A lettuce cutter's push block slides on two ground stainless rods, Ø12.7, in water and salad juice and often without grease. Each of its two aluminium sleeves takes a bearing at either end.

The sleeve end, with depths from its face in mm:
- bore Ø16;
- counterbore Ø19, 1.5 deep;
- groove Ø17, from 6.8 to 9.8 deep.

What the bearing has to do:
- carry 165 N sideways;
- run with 0.1 to 0.3 play on the diameter once fitted;
- stay in when the block is pulled off the rods, and go in without tools or glue;
- let the rod find its way in when the block is put back;
- end flush with the sleeve, because the sleeve lands on a rubber stop.

12,000 a year, replaceable.

Acetal slides on wet stainless without grease and hardly swells, and it is springy enough to snap in. At 12,000 a year it is injection moulded.

The body is 16.08 mm in a 16 mm bore, so it can't rattle. That squeeze closes the 13 mm bore to about 12.92 mm, which leaves 0.22 mm of play on the rod. The wall of the body is about 1.5 mm.

A ring of 16.6 mm starts 7 mm from the face and snaps into the groove with 0.2 mm to spare. Beyond it the end tapers at 15° to enter the bore. An 18.5 mm flange, 1.5 mm thick, fills the counterbore flush and takes the push from the rubber stop.

The lead-in for the rod, also 15°, runs through the flange only. The remaining 7.5 mm is all inside the sleeve, but its last 2.2 mm stands free in the groove, so the sleeve backs 5.3 mm. On that length alone the pressure is 165/(12.7 × 5.3) = 2.5 MPa, which is light for acetal.

CAD program (CadQuery, mm):

```python
"""Bushing."""

from math import radians, tan
import cadquery as cq

BUSH_SEAT, BUSH_TIGHT, BUSH_BORE, BUSH_L, BUSH_LEAD = 16, 0.08, 13, 9, 15
BARB_D = 16.6
BARB_Z = 7
FLANGE_D = 18.5
FLANGE_T = 1.5

bushing = (
    cq.Workplane("XY")
    .circle((BUSH_SEAT + BUSH_TIGHT) / 2)
    .extrude(BARB_Z)
    .faces(">Z")
    .workplane()
    .circle(BARB_D / 2)
    .extrude(BUSH_L - BARB_Z, taper=BUSH_LEAD)
    .union(cq.Workplane("XY").circle(FLANGE_D / 2).extrude(FLANGE_T))
    # the lead-in runs through the flange only, which stands clear of the counterbore's wall
    .faces("<Z")
    .workplane()
    .cskHole(BUSH_BORE, BUSH_BORE + 2 * FLANGE_T * tan(radians(BUSH_LEAD)), 2 * BUSH_LEAD)
)

result = bushing
```
